A robot arm stands on a vehicle's tube frame on four feet, and this part takes the two M20 screws of one foot, 90 mm apart, which reach 21 mm below the underside of the 3 mm deck plate. It bridges two parallel 60 mm square tubes whose tops touch that deck: at two feet the tubes are 140 mm apart inside and the screws stand in a line along them, 60 mm from the tube nearer the arm; at the other two they are 200 mm apart, with the screws across the gap, 55 mm from each tube. At one of these last two, a third tube closes the gap 80 mm beyond the screws, on the side away from the arm, and is welded to both tubes in the corners. The arm can lift a foot with 6 kN, outdoors, and 80 of these are needed a year, all alike.

One part has to fit both gaps, so the pad is 138 × 198 mm: its short side fills one gap and its long side the other, with 1 mm of play on every side. It is laser-cut from S235 plate and welded to the tubes, flush with their tops, so the deck lies flat over it.

The screws set the thickness. They reach 21 mm down, about one diameter of thread, and 25 mm of plate holds all of it, with no loose nut to reach for under the deck. Strength alone would need far less: over the 200 mm gap, 3 kN at each screw, 55 mm from the weld, gives 165 N m, or about 13 MPa at the section through the holes.

The two M20 holes sit 10 mm off the middle of the 138 mm side, because the screws stand nearer one tube. The corners have a 10 mm radius.

The play and the corners let the pad drop into the welded frame. At 140 × 200 mm it would have no play in either gap, and beside the third tube corners of 4 mm radius would clear a weld of only 2.3 mm leg, where the tubes' 4 mm walls take about 4 mm. With 1 mm of play and a 10 mm radius, they clear a leg of nearly 8 mm. The welds to the tubes bridge the 1 mm.

The part in CadQuery (millimetres):

```python
"""Plinth pad. x = 0 is the arm's upright axis and z = 0 the pad's underside; the deck lies on its top, at z = 25."""

import cadquery as cq

FOOT_BOLT_R = 570
FOOT_BOLT_Y = 45

PAD_T = 25


def make_plinth_pad():
    return (
        cq.Workplane("XY")
        .box(649 - 511, 99 + 99, PAD_T, centered=(True, True, False))
        .edges("|Z")
        .fillet(10)  # 1 mm clear of the tubes on every side; the corners pass the frame's welds
        .translate(((511 + 649) / 2, 0, 0))
        .cut(
            cq.Workplane("XY")
            .pushPoints([(FOOT_BOLT_R, -FOOT_BOLT_Y), (FOOT_BOLT_R, FOOT_BOLT_Y)])
            .circle(20 / 2)
            .extrude(PAD_T)
        )
    )


result = make_plinth_pad()
```
